A cart's push handle stands on a 2 mm deck that is too thin to lift the cart by. Design the piece under the deck that passes the lift into the frame, for the left and the right rear corner; 600 a year.

Datum: the corner where the ends of two rails meet, at the deck's underside. A casting fills the corner beyond both rail lines. Each rail has a lip 2.4 mm thick, starting 2.5 mm outside its line and 0.2 mm below the deck. The rail's wall follows at 7 mm.

The handle's M6 screw comes from below, 16 mm in from the rear rail's line and 4 mm in from the side rail's. It pulls up with 140 N, whose line of action lies 27 mm behind the screw. A switch cut-out in the deck has its nearest corner 33 mm in from the rear line and 32 mm from the side line.

The two rail lips are the only strong edges within reach of the screw, so the piece is a corner gusset that hooks under both. It is laser-cut from 8 mm 5052 plate.

Both outer edges are milled down by 2.6 mm to fit below the lips, and reach 6.7 mm out, 0.3 mm short of the rail's wall. That gives 4.2 mm of overlap. The hook is still 5.4 mm thick; even 200 N on the rear one bends it with only about 4 MPa.

Each edge runs 50 mm along its rail to spread the pull. A full 50 mm square would cover the switch cut-out, so the inner corner is cut off diagonally and passes it by 2 mm.

There are two 6.6 mm holes, at 16/4 and 4/16 mm. The outline is symmetrical about the diagonal, so one piece serves both corners and uses one hole in each.

The model, in CadQuery:

```python
"""Handle plate. A gusset in a corner of the deck. Its two rebated edges hook under the rails' inner lips, so that the handle lifts the frame.
The origin is the corner where the rails meet, but at the plate's underside: the deck's underside is at z = 8. Inward is -X and -Y."""

import cadquery as cq

LENGTH = 450
WIDTH = 350
EDGE_R = 40
CORNER_X = LENGTH / 2 - EDGE_R
CORNER_Y = WIDTH / 2 - EDGE_R
GROOVE_DEPTH = 7
GROOVE_PLAY = 0.2
LIP_SETBACK = 2.5
PROFILE_WALL = 2.4
HANDLE_X = -169
HANDLE_SPAN = 262
HANDLE_PLATE, HANDLE_PLATE_W, HANDLE_PLATE_T, HANDLE_PLATE_PLAY = 50, 12, 8, 0.3
CLEAR = {2: 2.4, 3: 3.4, 4: 4.5, 5: 5.5, 6: 6.6, 10: 11, 12: 13.5}


def plate(points, thickness):
    """A polygonal plate; a third number rounds that corner."""
    body = cq.Workplane("XY").polyline([p[:2] for p in points]).close().extrude(thickness)
    for x, y, *radius in points:
        if radius:
            corner = cq.selectors.NearestToPointSelector((x, y, thickness / 2))
            body = body.edges("|Z").edges(corner).fillet(radius[0])
    return body


FOOT_IN = (CORNER_X + HANDLE_X, CORNER_Y - HANDLE_SPAN / 2)
HANDLE_PLATE_HOLES = [(-FOOT_IN[0], -FOOT_IN[1]), (-FOOT_IN[1], -FOOT_IN[0])]
HOOK_IN, HOOK_OUT, HOOK_DROP = LIP_SETBACK - GROOVE_PLAY, GROOVE_DEPTH - HANDLE_PLATE_PLAY, PROFILE_WALL + GROOVE_PLAY

half = [(-HANDLE_PLATE_PLAY, HOOK_OUT), (-HANDLE_PLATE, HOOK_OUT, 2), (-HANDLE_PLATE, -HANDLE_PLATE_W, 6)]
points = [(-HANDLE_PLATE_PLAY, -HANDLE_PLATE_PLAY), *half, *[(y, x, *r) for x, y, *r in half[::-1]]]

rebate_z = HANDLE_PLATE_T - HOOK_DROP
rebate_x = cq.Workplane("XY", origin=(HOOK_IN, 0, rebate_z)).box(
    HOOK_OUT, 2 * HANDLE_PLATE, HOOK_DROP, centered=(False, True, False)
)
rebate_y = cq.Workplane("XY", origin=(0, HOOK_IN, rebate_z)).box(
    2 * HANDLE_PLATE, HOOK_OUT, HOOK_DROP, centered=(True, False, False)
)

result = (
    plate(points, HANDLE_PLATE_T)
    .faces(">Z")
    .workplane(origin=(0, 0, 0))
    .pushPoints(HANDLE_PLATE_HOLES)
    .hole(CLEAR[6])
    .cut(rebate_x)
    .cut(rebate_y)
)
```
